This part houses both air valves of a trigger-worked pipette controller. Origin: the fill stem's axis, where its trigger's rim rests; x inward, z up, in mm. The emptying valve lies at x + 6.4, z - 21.

- Stems: 4.65 diameter, stroke 10, tips at x = 22.8 at rest. On each a 3 x 1 O-ring, in a 3.1 groove at x = 3.6, shuts the pump's vent after 1.9 (fill), or gradually from 5.6 to 9.4 (empty).
- Trigger rims: 1.5 thick; stop them after 10, against 20 N.
- Return springs: 8.8 inside, 10.2 outside, seated at x = 11.5.
- Port seals: 3.8 diameter, at (20.3, 0) and (25.3, -21), under a flat cover 5.6 left of the axes.
- Pump: suction through the cover at (15.8, -2), pressure by a 3 mm bore hose from below.
- Emptying switch: hold it down at (16.8, -7.3), 6 right of the axes.
- The emptying rim's top, at z = -12.8, must meet a felt check after 4.5.
- Housing ribs back both ends.

30,000 a year, 10 to 35 °C.

One block holds both valves, so the seals, cover and triggers all share one set of positions. It is injection-moulded ABS. The bores are parallel and open forward, so a single slide forms both.

Each bore is 4.8 mm. That leaves the O-ring (4.8 - 3.1) / 2 = 0.85 mm, a squeeze of about 14% once the ring is stretched into its groove. A flared mouth leads the ring in and is the vent until then. In the emptying bore a dwindling groove runs on 3.8 mm past the mouth, so that vent closes by degrees. Both bores end 0.3 mm beyond the stem's full travel.

A 13 mm flange on each barrel seats the spring and stops the trigger's rim, so the push goes along the barrel to the housing and not into the stem.

The check is a moulded finger, 3 x 2 mm, with a nose that the rim lifts by 0.6 mm. The nose is 17.7 mm from the root, so the strain is only 3 x 2 x 0.6 / (2 x 17.7²) = 0.6%.

CAD program (FreeCAD, mm):

```python
"""Valve block."""

import math
import FreeCAD as App
import Part
from FreeCAD import Vector

RAKE = 17
TRIGGER_PITCH = 21
STROKE = 10
RIM_T = 1.5
STAGGER = TRIGGER_PITCH * math.tan(math.radians(RAKE))
UPPER = Vector(66.5, 0, -16)
LOWER = UPPER + Vector(STAGGER, 0, -TRIGGER_PITCH)
BORE, BARREL_D, PORT, BORE_END, BLOCK_END = 4.8, 8.4, 15.8, 33.1, 34.3
VALVES = [(Vector(), 5.5, 0), (LOWER - UPPER, 9.2, 3.8)]  # place, and the sizes of valve_bore
SEALS = [(20.3, 0), (STAGGER + 18.9, -TRIGGER_PITCH)]  # a notch in each stem, which meters the air, reaches the port seals' holes after 2.4 and 1 of the stroke
SEAL_POCKET = 3.5
DECK_Y = 5.6
DECK_T = 1.8
CHANNEL_W = 1.5
COVER_PINS = [(15.6, 1.6), (27.2, -14.5)]
SUCTION_CHANNEL = [(PORT, -2), (PORT, -4), (21, -12.5), (21, -22.5)]
PRESSURE_TIP = VALVES[1][0] + Vector(PORT, 0, -10.5)
FINGER_TIP, FINGER_ROOT, FINGER_Z, FINGER_T, FINGER_W = 12, 31, -12.5, 2, 3
SWITCHES = [place + Vector(x, 6, 13.75) for place, x in ((UPPER, 6.7), (LOWER, 10.4))]
HOSE_BORE = 3
SPIGOT_D = 3.3
BARB_D = 3.8
PASSAGE = 1.3


def outline(corners, y, radius=0, inset=0):
    """A closed wire at y through (x, z) corners, which run from x towards z; the inset keeps the centres of the arcs."""
    points = [Vector(x, y, z) for x, z in corners]
    bends = []
    for before, corner, after in zip(points[-1:] + points[:-1], points, points[1:] + points[:1]):
        n1, n2 = [Vector(a.z - b.z, 0, b.x - a.x).normalize() for a, b in ((before, corner), (corner, after))]
        miter = (n1 + n2) * (1 / (1 + n1.dot(n2)))
        if radius:
            signed = math.copysign(radius, n1.x * n2.z - n1.z * n2.x)  # negative in a concave corner
            centre = corner + miter * signed
            bends.append([centre + n * (inset - signed) for n in (n1, (n1 + n2).normalize(), n2)])
        else:
            bends.append([corner + miter * inset])
    edges = []
    for bend, following in zip(bends, bends[1:] + bends[:1]):
        if radius:
            edges.append(Part.Arc(*bend).toShape())
        edges.append(Part.LineSegment(bend[-1], following[0]).toShape())
    return Part.Wire(edges)


def span(x0, x1, z0, z1):
    return [(x0, z0), (x1, z0), (x1, z1), (x0, z1)]


def prism(corners, y, depth, taper, radius=0):
    """The outline drawn out from y along -y, narrowing by taper degrees."""
    inset = depth * math.tan(math.radians(taper))
    return Part.makeLoft([outline(corners, y, radius), outline(corners, y - depth, radius, inset)], True, True)


def turned(*profile, axis=Vector(0, 0, 1)):
    """A solid of revolution from its half section in the XZ plane."""
    points = [Vector(x, 0, z) for x, z in profile]
    return Part.Face(Part.makePolygon(points + points[:1])).revolve(Vector(), axis, 360)


def spigot(length):
    """A barbed spigot with its tip at the origin; the passage is left to the piece."""
    r = SPIGOT_D / 2
    return turned((0, 0), (HOSE_BORE / 2 - 0.05, 0), (BARB_D / 2, 2), (r, 2.2), (r, length), (0, length))


def switch_post(switch, root):
    """Keeps a switch on its pegs; it rises from y = -root."""
    x, y, z = switch
    return prism(span(x - 1.4, x + 1.4, z - 0.7, z + 0.7), y - 0.1, y + root, -0.6)


def valve_bore(enters, bleed):
    """Blind. The O-ring shuts the pump's vent where it enters, or by degrees along a dwindling groove that is bleed long."""
    b, mouth = BORE / 2, enters - 1.2
    bore = turned((0, 0), (BORE_END, 0), (BORE_END, b), (enters, b), (mouth, 3.05), (0, 3.05), axis=Vector(1, 0, 0))
    if bleed:
        bore = bore.fuse(Part.makeCone(0.62, 0.18, enters + bleed - mouth, Vector(mouth, 0, b), Vector(1, 0, 0)))
    return bore


def deck():
    """The flat that carries the manifold cover, hollow between the barrels."""
    manifold = [(12.8, 4), (12.8, -5), (18.4, -13.5), (18.4, -25), (29.8, -25), (29.8, -11.5), (24.2, -3), (24.2, 4)]
    hollow = span(0, 40, BARREL_D / 2 + 0.1 - TRIGGER_PITCH, -BARREL_D / 2 - 0.1)
    return prism(manifold, 0, DECK_Y, 3, radius=1.5).cut(prism(hollow, 0, DECK_Y - DECK_T, 1))


r, seat = BARREL_D / 2, RIM_T + STROKE
beyond_deck = Part.makeBox(50, 5, 50, Vector(0, -DECK_Y - 5, -40))
solids = []
for place, enters, _ in VALVES:
    barrel = turned((enters - 1.2, 0), (BLOCK_END, 0), (BLOCK_END - 0.15, r), (seat + 1.8, r), (seat + 1.3, 6.5), (seat, 6.5), (seat, r), (enters - 1.2, r), axis=Vector(1, 0, 0))
    solids.append(barrel.translated(place).cut(beyond_deck))
solids += [deck(), switch_post(SWITCHES[1] - UPPER, DECK_Y - DECK_T), spigot(7).translated(PRESSURE_TIP)]
solids.append(Part.makeBox(2, 5, TRIGGER_PITCH - 6, Vector(FINGER_ROOT, -2.5, 3 - TRIGGER_PITCH)))
x, z = FINGER_TIP, FINGER_Z  # the lower trigger's rim lifts this finger between draining and blowing out
finger = outline([(x, z), (x + 1.3, z - 0.9), (x + 3.8, z), (FINGER_ROOT, z), (FINGER_ROOT, z + FINGER_T), (x, z + FINGER_T)], FINGER_W / 2)
solids.append(Part.Face(finger).extrude(Vector(0, -FINGER_W, 0)))
for x, z in COVER_PINS:
    solids.append(Part.makeCylinder(0.75, 1.2, Vector(x, -DECK_Y, z), Vector(0, -1, 0)))
block = solids[0].multiFuse(solids[1:]).removeSplitter()

for (x, z), d in (*[(at, SEAL_POCKET) for at in SEALS], (SUCTION_CHANNEL[0], CHANNEL_W)):
    block = block.cut(Part.makeCone(d / 2 + 0.03, d / 2 - 0.04, DECK_Y - 0.3, Vector(x, -DECK_Y, z), Vector(0, 1, 0)))
block = block.cut(Part.makeCylinder(PASSAGE / 2, 10, PRESSURE_TIP))
for place, *vent in VALVES:
    block = block.cut(valve_bore(*vent).translated(place))

result = block.removeSplitter()
Part.show(result)
```
